For one long side of the closed box on a field robot:

- Datum: the outer face of the box frame, x = 0, at the lower rail's top, z = 0, halfway along.
- The opening lies between two posts, whose facing sides are at y = ±340, and under a top rail at z = 90. Posts and rails are 20 mm wide.
- M5 studs come down through the top rail at x = -10, y = 0 and ±250. Others come through the posts at x = -10, z = 23 and 67. All of them are put in after the panel.
- Until its screws are tightened, each post can shift 0.25 mm either way along y.
- Along the lower rail lies a foam strip 3 mm thick, which should be squeezed to 2 mm.
- The panel must keep posts and top rail square. When the robot brakes hard, the cargo pushes its top lengthwise with 420 N.
- Rain and dust stay out; the outside is smooth.
- Yearly need: 60.

A flat sheet would close the opening but give the studs nothing to hold. I fold flanges on all four edges, 20 mm deep to match the rails, from 1.5 mm 5052 sheet. The blank is laser-cut, and the panel is coated white.

The panel is 679.7 mm long, which leaves 0.15 mm at each post for a bed of sealant. Folding and paint can take up more than that, so the posts are set to the panel before their screws are tightened. Its top flange lies under the top rail at z = 90, and its bottom flange at z = 2 squeezes the foam by a third.

Three 5.5 mm holes in the top flange and two in each end flange take the studs, so every nut is inside and the face stays smooth. Bolted along three edges, the panel turns posts and top rail into one stiff frame. Spread along its length, 420 N gives less than 1 MPa of shear.

The flanges stop 4 mm short of each corner, so that neighbouring folds don't tear or collide. These reliefs also cut 4 x 4 mm out of the face at each corner, and left open they would let rain in. So once the panel is bolted in, all four are filled with sealant, flush with the face and edges and as deep as the flanges, 20 mm. The lower two cure before the box, put together off the robot, is lowered onto the foam, which then seals against them as it does against the flange; a filling only as thick as the sheet would leave a way in over the foam. A dry joint under the top rail would leak too, so the top flange is bedded in sealant like the ends, and its studs press the bed out to a film.

CAD program (CadQuery, mm):

```python
"""Side panel. Its outer face is x = 0, and z = 0 is the lower rail's top; the flanges lie on the foam, and are bedded in sealant under the top rail and against the posts."""

import cadquery as cq

CLEAR = {3: 3.4, 4: 4.5, 5: 5.5, 6: 6.6, 8: 9}  # clearance holes, ISO 273
SHEET, BEND = 1.5, 1.5  # folded sheet and its inside radius
NOTCH = SHEET + BEND + 1  # relief where two folds meet, filled with sealant once the panel is in
FOAM_GAP = 2
RAIL = 20
BOX_L = 720
BOX_H = 110
LONG_L = BOX_L - 2 * RAIL
POST_L = BOX_H - RAIL
PANEL_FLANGE = 20
LID_STUDS = (-250, 0, 250)
POST_STUDS = (-22, 22)
PANEL_PLAY = 0.15
PANEL_L = LONG_L - 2 * PANEL_PLAY


def folded(plane, low, high, t=SHEET, r=BEND):
    """Section of a folded sheet with its web at x = 0 and a flange at each end, low and high being its outer faces."""
    b = r + t
    return (
        plane.moveTo(-PANEL_FLANGE, low)
        .lineTo(-b, low)
        .tangentArcPoint((0, low + b), relative=False)
        .lineTo(0, high - b)
        .tangentArcPoint((-b, high), relative=False)
        .lineTo(-PANEL_FLANGE, high)
        .lineTo(-PANEL_FLANGE, high - t)
        .lineTo(-b, high - t)
        .tangentArcPoint((-t, high - b), relative=False)
        .lineTo(-t, low + b)
        .tangentArcPoint((-b, low + t), relative=False)
        .lineTo(-PANEL_FLANGE, low + t)
        .close()
    )


part = folded(cq.Workplane("XZ"), FOAM_GAP, POST_L).extrude(PANEL_L / 2 - NOTCH, both=True)
ends = folded(cq.Workplane("XY", origin=(0, 0, FOAM_GAP + NOTCH)), -PANEL_L / 2, PANEL_L / 2).extrude(POST_L - FOAM_GAP - 2 * NOTCH)

lid_holes = (
    cq.Workplane("XY", origin=(-RAIL / 2, 0, POST_L))
    .pushPoints([(0, y) for y in LID_STUDS])
    .circle(CLEAR[5] / 2)
    .extrude(-SHEET)
)
post_holes = (
    cq.Workplane("XZ", origin=(-RAIL / 2, 0, POST_L / 2))
    .pushPoints([(0, z) for z in POST_STUDS])
    .circle(CLEAR[5] / 2)
    .extrude(PANEL_L / 2, both=True)
)

result = part.union(ends).cut(lid_holes).cut(post_holes)
```
